Outer half of a guard round a driven knee. Positions are forward / up from the knee axis; z is outward from the tubes' plane, where the inner half meets it.

- Inner half: screws at 112 / ±21 and 42 / −38; a 5 mm peg at 156 / 0, 6 long.
- Drive: 73 mm across, up to z = 70, on a plate of 48 mm radius.
- Shank link: 35 mm wide, an M3 thread in each flank at 59 down, z = 52.
- Bracket under the upper side: 49.5 mm from the axis, sloping 13.9° down forward, with M3 nuts 68 and 84 mm along it at z = 6 and 8.
- Thigh: z = −20 to 16 where it enters the guard; the knee bends 10 to 121°. Its skirt, 51.5 mm in radius, turns inside the guard up to z = 19; its cover outside stays 57 mm from the axis.
- Leads of 5 and 3 mm leave backward, 30° below level.
- Flush trim: 1.5 mm plate outside, 9 × 3 mm rubber strip across the nose, glued to both halves.
- Knocks: 400 N on the nose, shared with the inner half.
- 20 a year, no mould.

At 20 a year without a mould, a hollow shape with posts and pockets is sintered in PA12, with 1.5 mm walls.

The outline is a teardrop: 54 mm radius round the plate, narrowing to 19 mm at 146 mm forward. The outer face at z = 74, less the trim's recess and a wall, leaves 1 mm over the drive.

A knock must reach metal. The upper side has a 3 mm deep pocket that lies on the bracket and hides the screw heads. A 40 mm wide neck runs down the shank, and 10 mm ribs inside it seat on both flanks of the link. Three posts grown into the wall take the inner half's screws, and a 5.3 mm hole fits the peg, so both halves work as one box.

The opening for the thigh ends at z = 18, 2 mm clear of it; the thigh's skirt turns behind its edge, 1 mm inside the wall. A 10 mm slot for the leads runs into this opening, so the cover lifts off with the leads still plugged in, once the rubber strip is peeled off the nose.

The model, in CadQuery:

```python
"""Right knee cover."""

import math
import cadquery as cq

DRIVE_Z = -12  # output face, from the plane of the tubes
FLANGE_Z = (43, 50, 53)
LEAD_D = 5
LEAD_Z = 66.5
ANCHOR_R = 42.5
KNEE_LEAD_ANGLE = -30
KNEE_LIFT = 5.5
TUBE_D = 25
SOCKET_Z = (-16, 16)
WEB_Y = 66
EYE_Z = DRIVE_Z - 8
KNEE_PLATE_Z = DRIVE_Z + FLANGE_Z[2] + KNEE_LIFT
LINK_NECK_W = 35
LINK_NECK_Z = KNEE_PLATE_Z + 11
WALL = 1.5
INSERT_T, INSERT_BEVEL = 1.5, 3
NECK_W = 40
NECK_END = 100
GUARD_R, GUARD_Z, NOSE, NOSE_R = 54, 74, 146, 19
BUMPER_Z, BUMPER_W, BUMPER_T = (-96, 38), 9, 3
GUARD_INSERT = (122, 36, 5)  # length between the centres, and both radii
RECESS, RECESS_DEPTH = (46, 94, -19, 19), 3  # along the guard's top face, and across it
GUARD_SCREWS = [(68, 6), (84, 8)]
GUARD_LUGS, LUG_INSET, LUG_Z = [(104, 1), (104, -1), (32, -1)], 6.5, 20  # screws across the seam: along the top or the bottom wall
NOSE_PEG = ((-NOSE - 10, 0, 0), 5, 6)  # place, diameter and length of the peg that locates the seam at the nose
GUARD_SEAT = (LINK_NECK_W / 2, -59, 52)  # screws into both flanks of the knee link
SEAT_W = 10
SCREW_CLEAR = 3.4


def sin(a):
    return math.sin(math.radians(a))


def cos(a):
    return math.cos(math.radians(a))


GUARD_SLOPE = math.degrees(math.asin((GUARD_R - NOSE_R) / NOSE))
GUARD_TOP = cq.Plane(
    origin=(0, 0, 0),
    xDir=(-cos(GUARD_SLOPE), -sin(GUARD_SLOPE), 0),
    normal=(-sin(GUARD_SLOPE), cos(GUARD_SLOPE), 0),
)  # x along the top face to the nose, y outward
BRACKET_TOP = GUARD_R - RECESS_DEPTH - WALL
GUARD_ROOF_Z = GUARD_Z - INSERT_T - WALL


def teardrop(length, r0, r1, z=0):
    """The outline wrapped round a circle at the knee and a smaller one towards the nose."""
    s = (r0 - r1) / length
    c = math.sqrt(1 - s * s)
    return (
        cq.Workplane("XY", origin=(0, 0, z))
        .moveTo(-length - r1 * s, -r1 * c)
        .lineTo(-r0 * s, -r0 * c)
        .threePointArc((r0, 0), (-r0 * s, r0 * c))
        .lineTo(-length - r1 * s, r1 * c)
        .threePointArc((-length - r1, 0), (-length - r1 * s, -r1 * c))
        .close()
    )


def guard_neck(inset):
    """The neck round the shank's socket, from the plane of the tubes outward."""
    slope = 12 / (LINK_NECK_Z + 3.5 - 21)
    low, high = 21 - inset, LINK_NECK_Z + 3.5 - inset
    end, root = -NECK_END + inset, -20 - inset

    def back(z):
        return -WEB_Y - 16 + (z - 21) * slope + inset * math.hypot(1, slope)

    neck = (
        cq.Workplane("YZ")
        .polyline([(end, 0), (root, 0), (root, high), (back(high), high), (back(low), low), (end, low)])
        .close()
        .extrude(NECK_W / 2 - inset, both=True)
    )
    for y, z, radius in [(back(high), high, 4 - inset), (back(low), low, 4 + inset), (end, low, 3 - inset)]:
        neck = neck.edges(cq.selectors.NearestToPointSelector((0, y, z))).fillet(radius)
    return neck


def guard_body(inset):
    """The teardrop round the knee, and its neck round the shank's socket."""
    top = GUARD_ROOF_Z if inset else GUARD_Z
    return (
        teardrop(NOSE - 3 * inset, GUARD_R - inset, NOSE_R + 0.4 * inset - inset)
        .extrude(top)
        .faces(">Z")
        .edges()
        .fillet(14 - inset)
        .union(guard_neck(inset))
    )


def recess_block(grow, low, high):
    """The outer half of the recess in the top face, between two heights."""
    s0, s1, _, z1 = RECESS
    return (
        cq.Workplane(GUARD_TOP)
        .workplane(offset=low)
        .center((s0 + s1) / 2, (z1 + grow) / 2)
        .rect(s1 - s0 + 2 * grow, z1 + grow)
        .extrude(high - low)
        .edges(cq.selectors.ParallelDirSelector(GUARD_TOP.zDir))
        .edges(">Z")
        .fillet(3 + grow)
    )


cover = guard_body(0).cut(guard_body(WALL))

# recess in the top face, with its screws
cover = cover.union(recess_block(WALL, BRACKET_TOP, GUARD_R - 0.5))
cover = cover.cut(recess_block(0, GUARD_R - RECESS_DEPTH, GUARD_R + 1))
cover = cover.cut(
    cq.Workplane(GUARD_TOP).workplane(offset=GUARD_R).pushPoints(GUARD_SCREWS).circle(SCREW_CLEAR / 2).extrude(-8)
)

# room for the thigh
sweep_of_thigh = [(0, 0), (80 * cos(-56), 80 * sin(-56)), (110, 0), (80, 80), (0, 80)]
thigh_h = SOCKET_Z[1] + 2 - (EYE_Z - 2)
cover = cover.cut(cq.Workplane("XY", origin=(0, 0, EYE_Z - 2)).polyline(sweep_of_thigh).close().extrude(thigh_h))
cover = cover.cut(
    cq.Workplane("XY", origin=(-22, 20, EYE_Z - 2))
    .box(32, 60, thigh_h, centered=False)
    .edges("|Y and <X")
    .fillet(12)
)

# shank tube
cover = cover.cut(cq.Workplane("XZ", origin=(0, -NECK_END + 4, 0)).circle((TUBE_D + 2) / 2).extrude(5))

# ribs on both flanks of the knee link take the bar's moment
x, y, z = GUARD_SEAT
rib_t = NECK_W / 2 - 1 - x
cover = cover.union(
    cq.Workplane("XY", origin=(0, y, KNEE_PLATE_Z))
    .pushPoints([(-x - rib_t / 2, 0), (x + rib_t / 2, 0)])
    .rect(rib_t, SEAT_W)
    .extrude(LINK_NECK_Z + 3 - KNEE_PLATE_Z)
)
cover = cover.cut(cq.Workplane("YZ").center(y, z).circle(SCREW_CLEAR / 2).extrude(NECK_W / 2 + 1, both=True))

# boss for the peg at the nose
spot, peg_d, peg_length = NOSE_PEG
cover = cover.union(cq.Workplane("XY", origin=spot).circle((peg_d + 4) / 2).extrude(peg_length + 2))

# each post is one with the wall, so that both halves work as one box
guard_posts = []
for s, side in GUARD_LUGS:
    at = GUARD_TOP.toWorldCoords((s, 0, GUARD_R - LUG_INSET))
    guard_posts.append((at.x, side * at.y))
    cover = cover.union(
        cq.Workplane("XY")
        .box(LUG_INSET - 1, 8, LUG_Z, centered=(False, True, False))
        .rotate((0, 0, 0), (0, 0, 1), side * (90 + GUARD_SLOPE))
        .translate((at.x, side * at.y, 0))
    )

# a slot, so that the cover lifts off its leads
lead_plane = cq.Plane(
    origin=(0, 0, 0),
    xDir=(-sin(KNEE_LEAD_ANGLE), cos(KNEE_LEAD_ANGLE), 0),
    normal=(cos(KNEE_LEAD_ANGLE), sin(KNEE_LEAD_ANGLE), 0),
)
lead_z0, lead_z1 = SOCKET_Z[1] - LEAD_D, DRIVE_Z + KNEE_LIFT + LEAD_Z + 2
cover = cover.cut(
    cq.Workplane(lead_plane)
    .workplane(offset=ANCHOR_R)
    .center(0, (lead_z0 + lead_z1) / 2)
    .slot2D(lead_z1 - lead_z0 + 2 * LEAD_D, 2 * LEAD_D, 90)
    .extrude(GUARD_R + 1 - ANCHOR_R)
)

# bumper along the nose
bumper_w = BUMPER_W + 2 * 0.3
cover = cover.cut(
    cq.Workplane("YZ", origin=(-NOSE - NOSE_R - 1, 0, 0))
    .center(0, sum(BUMPER_Z) / 2)
    .slot2D(BUMPER_Z[1] - BUMPER_Z[0] + bumper_w, bumper_w, 90)
    .extrude(BUMPER_T + 1.5)
)

# bevelled recess for the insert
length, r0, r1 = GUARD_INSERT
insert_wires = [
    teardrop(length, r0 + grow, r1 + grow, z).val()
    for grow, z in ((0.3, GUARD_Z - INSERT_T), (0.3 + 2 * INSERT_BEVEL, GUARD_Z + INSERT_T))
]
cover = cover.cut(cq.Workplane(obj=cq.Solid.makeLoft(insert_wires, True)))

# posts for the screws across the seam
cover = cover.union(cq.Workplane("XY").pushPoints(guard_posts).circle(9 / 2).extrude(LUG_Z))
cover = cover.cut(cq.Workplane("XY").pushPoints(guard_posts).circle(2.3 / 2).extrude(9))

# hole for the peg at the nose, with a lead-in
hole_r = (peg_d + 0.3) / 2
cover = cover.cut(cq.Workplane("XY", origin=spot).circle(hole_r).extrude(peg_length + 2))
cover = cover.cut(
    cq.Workplane(obj=cq.Solid.makeCone(hole_r + 0.5, hole_r, 0.5, cq.Vector(*spot), cq.Vector(0, 0, 1)))
)

result = cover.mirror("YZ")
```
